A robot car for schools carries a solderless breadboard ahead of its nose, and this shelf holds it. Measure from the midpoint between the shelf's two fixing points.
- Fixing: M3 threads in the body's flat top, 44 mm apart. That top supports the shelf up to 17 mm ahead of them.
- Breadboard: 82 mm wide and 55 long, with an adhesive foam back, its middle 36.5 mm ahead.
- Pupils press parts into it with up to 20 N, at worst on its front edge, 64 mm ahead. The shelf must not stay bent.
- Pillars beside the fixing points leave 74 mm between them.
- The shelf is the first thing to meet a wall head-on, with a 1.3 kg car behind it at 0.7 m/s.
- Yearly need: 2,000.

The shelf is a flat plate, 66 by 75 mm, laser-cut from 1.52 mm 5052 aluminium. It passes between the pillars with 4 mm to spare on each side. Its front edge stands 5.5 mm ahead of the breadboard, so in a head-on hit the metal meets the wall and not the plastic. The corners are rounded to 4 mm, because they hit shins and furniture.

Four cross slots, 53 by 3.5 mm, leave only a 6.5 mm strip at each side, and these strips set the strength. The worst is the slot nearest the body, 39.5 mm behind the push: 20 × 39.5 = 790 N mm on a section of 2 × 6.5 × 1.52² / 6 = 5.0 mm³. That is 158 MPa, against a yield of about 190, so the plate springs back from a push in the middle. Near a corner one strip takes nearly all of it and would yield alone; whether the stuck-on breadboard stiffens it enough must be tested.

Two 3.4 mm holes take the fixing screws.

The part in CadQuery (millimetres):

```python
"""Front plate. The slotted shelf that carries the breadboard: y = 0 is its front edge."""

import cadquery as cq

SHEET = 1.52
M3_CLEAR = 3.4
TRAY_W, TRAY_L, TRAY_R, TRAY_FRONT = 66, 75, 4, -128
TRAY_SLOT_L, TRAY_SLOT_W, TRAY_SLOT_PITCH, TRAY_SLOT_FIRST, TRAY_SLOTS = 53, 3.5, 13, 6, 4
TRAY_SCREW_X, TRAY_SCREW_Y = 22, -58.5
TRAY_SCREWS = [(-TRAY_SCREW_X, TRAY_SCREW_Y), (TRAY_SCREW_X, TRAY_SCREW_Y)]

plate = (
    cq.Workplane("XY")
    .box(TRAY_W, TRAY_L, SHEET, centered=(True, False, False))
    .edges("|Z")
    .fillet(TRAY_R)
)

slots = (
    cq.Workplane("XY")
    .pushPoints([(0, TRAY_SLOT_FIRST + k * TRAY_SLOT_PITCH) for k in range(TRAY_SLOTS)])
    .slot2D(TRAY_SLOT_L, TRAY_SLOT_W)
    .extrude(SHEET)
)

screws = (
    cq.Workplane("XY")
    .pushPoints([(x, y - TRAY_FRONT) for x, y in TRAY_SCREWS])
    .circle(M3_CLEAR / 2)
    .extrude(SHEET)
)

result = plate.cut(slots).cut(screws)
```
